Under the outer end of each drone arm there are gears and a lamp. We need a cover that keeps fingers out and glows when the lamp is on. It should go on by hand without screws. Four per craft, 400,000 a year.

Coordinates: x from the fold's axis, z from the floor.

- The arm's rim is at z 27: 15 mm wide, then a round pod of radius 13 about x 63.
- A gear of 18.4 mm turns at x 63, between z 24 and 26. Its shaft's head, 3.4 mm across, can drop to z 22.6.
- A pinion turns at x 52.2, down to z 23.9.
- The lamp faces down at x 42.5, from a board at z 25.8.
- The arm has two ledges that face up at z 29.8. They begin 11.1 mm from the gear's axis, at ±73° from the arm's line, and the slots above them are 3.6 mm wide.
- The inner cover ends at x 30.9. Its floor's upper face is at z 23.4, and it is screwed on afterwards.

The cover must pass light and also snap on, so I choose translucent polycarbonate. It bends further than most clear plastics before it cracks. It is injection moulded with 1.1 mm walls.

The floor's inner face is at z 23.4, which would foul the shaft's head at 22.6. Under the gear it is dished down by 1.1 mm, to 22.3. Small holes and slots pierce the dish.

Two hooks, 3 mm wide, reach the ledges with barbs at z 29.9 that overlap them by 0.55 mm. On fingers 6.5 mm long and about 1.1 mm thick the strain is 1.5 x 1.1 x 0.55 / 6.5² = 2.1%, which polycarbonate takes. Windows below the barbs let the mould reach them, so no slide is needed.

At the inner end a tongue 3.4 mm wide lies on the neighbouring cover's floor. Once that cover is screwed on, the tongue can't drop, and two hooks are enough. Raised rings mark the lamp and the pinion outside, with a chevron behind the lamp. Under a flat inner face, the pinion's ring would leave the floor 1.9 mm thick in its middle and 2.5 mm at its rim, about twice the 1.1 mm wall, and such a lump tends to sink or to hold voids that show in a translucent part. So a pocket 4.2 mm across at its bottom and 0.8 mm deep is sunk into the floor's inner face under the pinion. It leaves 1.1 mm in the middle and about as much in the ring's sloping side, with at most 1.5 mm in the corner where they meet. A wider pocket would make that side too thin.

The model, in CadQuery:

```python
"""Pod cover."""

import math
import cadquery as cq

ARM_LENGTH = 63
SKIN = 1.0
COVER_WALL = 1.1
DRAFT, PIN_DRAFT = 1, 0.6
PLAY = 0.2
HOOK_WIDTH = 3
BARB = 0.65
BARB_RAMP = 0.2
ARM_HALF = 7.5
ARM_BOTTOM = 22.3
ARM_SEAM = 27
ARM_SPLIT = 31
POD_RADIUS, POD_NECK, POD_BOTTOM, POD_DISC_D = 13, 49.5, 21.2, 20
POD_HOOK_ANGLE, POD_HOOK_RADIUS, POD_CATCH_Z = 73, 11, 29.9
POD_NIB, POD_NIB_Z, CHEVRON, CHEVRON_WIDTH = (8.6, 10.8), 20.6, [(34.2, 0), (37, 5)], 0.9
LAMP_X = 42.5
MODULE = 0.4
PINION_TEETH = 9
WHEEL_TEETH = 45
MOTOR_X = ARM_LENGTH - MODULE * (PINION_TEETH + WHEEL_TEETH) / 2
NECK_FILLET = 6


def tan(angle):
    return math.tan(math.radians(angle))


def polar(radius, angle, about=(0, 0)):
    return about[0] + radius * math.cos(math.radians(angle)), about[1] + radius * math.sin(math.radians(angle))


def shifted(points, by):
    return [(x + by[0], y + by[1]) for x, y in points]


def standing(x0, x1, width, z, top, taper=PIN_DRAFT):
    """A rib or block that has the given outline at its free end, top, and thickens toward its root, z."""
    grow = 2 * abs(top - z) * tan(taper)
    return (
        cq.Workplane("XY", origin=((x0 + x1) / 2, 0, z))
        .rect(x1 - x0 + grow, width + grow)
        .extrude(top - z, taper=taper)
    )


def post(x, diameter, z, top, taper=PIN_DRAFT):
    """A round boss, or the pin that forms a hole: diameter at the free end, top, and thicker toward the root, z."""
    height = abs(top - z)
    cone = cq.Solid.makeCone(
        diameter / 2 + height * tan(taper), diameter / 2, height,
        cq.Vector(x, 0, z), cq.Vector(0, 0, math.copysign(1, top - z)),
    )
    return cq.Workplane(obj=cone)


def snap_hook(face, z, catch):
    """A finger that rises from z with its outer side at x = face, and a barb toward +x above catch. The barb's underside slopes a little: it locks, and still finds a catch that stands high."""
    lean = (catch - z) * tan(PIN_DRAFT)
    return (
        cq.Workplane("XZ")
        .polyline([
            (face - SKIN - 2 * lean, z), (face - lean, z), (face, catch), (face + BARB, catch + BARB_RAMP),
            (face + BARB, catch + 0.6), (face - 0.15, catch + 2), (face - SKIN, catch + 2),
        ])
        .close()
        .extrude(HOOK_WIDTH, both=True)
        .intersect(standing(face - 3, face + 3, HOOK_WIDTH, z, catch + 2.2))
    )


def hook_window(face, z, catch):
    """The opening under a hook's barb, through which the mould reaches it."""
    return standing(face + BARB_RAMP * tan(PIN_DRAFT), face + 4, HOOK_WIDTH + 0.6, z, catch + BARB_RAMP)


def at_pod_hooks(body):
    """The body at both hooks of the pod."""
    one, other = (
        body.rotate((0, 0, 0), (0, 0, 1), side * POD_HOOK_ANGLE).translate((ARM_LENGTH, 0, 0)) for side in (1, -1)
    )
    return one.union(other)


def arm_outline(z, inset=0.0):
    """A slot that widens to the round pod, with tangents from its neck, at height z."""
    dx, dy = POD_NECK - ARM_LENGTH, ARM_HALF
    touch_angle = math.degrees(math.atan2(dy, dx) - math.acos(POD_RADIUS / math.hypot(dx, dy)))
    slope = touch_angle - 90
    touch_x, touch_y = polar(POD_RADIUS, touch_angle, (ARM_LENGTH, 0))
    neck_x = POD_NECK - NECK_FILLET * tan(slope / 2)
    flare_x, flare_y = polar(NECK_FILLET, slope - 90, (neck_x, ARM_HALF + NECK_FILLET))
    outline = (
        cq.Workplane("XY", origin=(0, 0, z))
        .moveTo(0, -ARM_HALF)
        .lineTo(neck_x, -ARM_HALF)
        .tangentArcPoint((flare_x, -flare_y), relative=False)
        .lineTo(touch_x, -touch_y)
        .threePointArc((ARM_LENGTH + POD_RADIUS, 0), (touch_x, touch_y))
        .lineTo(flare_x, flare_y)
        .tangentArcPoint((neck_x, ARM_HALF), relative=False)
        .lineTo(0, ARM_HALF)
        .threePointArc((-ARM_HALF, 0), (0, -ARM_HALF))
        .close()
    )
    return outline.offset2D(-inset) if inset else outline


def trough(inset=0.0):
    """The underside of an arm as a solid, or the room within a wall of inset."""
    knee = ARM_BOTTOM + 1.6 + inset * tan(21)
    sides = arm_outline(ARM_SEAM, inset).extrude(knee - ARM_SEAM, taper=DRAFT)
    bevel = arm_outline(knee, inset + (ARM_SEAM - knee) * tan(DRAFT)).extrude(ARM_BOTTOM + inset - knee, taper=42)
    return sides.union(bevel)


def trough_between(start, end):
    length = (
        cq.Workplane("XY", origin=((start + end) / 2, 0, ARM_SEAM))
        .rect(end - start, 40)
        .extrude(ARM_BOTTOM - ARM_SEAM, taper=DRAFT)
    )
    return trough().intersect(length)


def pod_cover_skin():
    line = [(CHEVRON[1][0], -CHEVRON[1][1]), *CHEVRON]
    chevron = (
        cq.Workplane("XY", origin=(0, 0, ARM_BOTTOM))
        .polyline([*line, *shifted(line[::-1], (CHEVRON_WIDTH, 0))])
        .close()
        .extrude(-0.3)
    )
    return (
        trough_between(ARM_SPLIT + PLAY / 2, 100)
        .union(post(ARM_LENGTH, POD_DISC_D - 2, ARM_BOTTOM, POD_BOTTOM, 42))
        .union(post(MOTOR_X, 5.6, ARM_BOTTOM, POD_BOTTOM - 0.3, 15))
        .union(post(LAMP_X, 5, ARM_BOTTOM, ARM_BOTTOM - 0.5, 15))
        # A nib under each hook, and a chevron behind the lamp
        .union(at_pod_hooks(standing(*POD_NIB, 1.1, ARM_BOTTOM, POD_NIB_Z, 3)))
        .union(chevron)
    )


def pod_tongue(top):
    """The tongue that lies on the arm cover's floor"""
    floor = ARM_BOTTOM + COVER_WALL
    return standing(ARM_SPLIT - 2.2, ARM_SPLIT + 2, 3.4, floor, top, 0)


def make_pod_cover():
    floor = ARM_BOTTOM + COVER_WALL
    vents = (
        cq.Workplane("XY", origin=(ARM_LENGTH, 0, POD_BOTTOM))
        .polarArray(4.6, 30, 360, 6)
        .circle(0.65)
        .polarArray(1.3, 0, 360, 2)
        .circle(0.65)
        .polarArray(7.3, -120, 240, 5)
        .slot2D(4, 1.1, 90)
        .extrude(COVER_WALL)
    )
    return (
        pod_cover_skin()
        .cut(trough(COVER_WALL))
        .cut(post(ARM_LENGTH, POD_DISC_D - 3, floor, POD_BOTTOM + COVER_WALL, 42))
        # A pocket under the pinion keeps the floor above its ring as thin as the walls
        .cut(post(MOTOR_X, 4.2, floor, POD_BOTTOM + 0.3 + COVER_WALL, 15))
        .cut(post(MOTOR_X, 3.4, POD_BOTTOM - 1, POD_BOTTOM + 0.3, 15))
        .cut(post(LAMP_X, 3.6, POD_BOTTOM, ARM_BOTTOM, 15))
        .cut(at_pod_hooks(hook_window(POD_HOOK_RADIUS, POD_BOTTOM, POD_CATCH_Z)))
        .union(at_pod_hooks(snap_hook(POD_HOOK_RADIUS, floor, POD_CATCH_Z)))
        .cut(vents)
        .union(pod_tongue(floor + COVER_WALL))
    )


result = make_pod_cover()
```
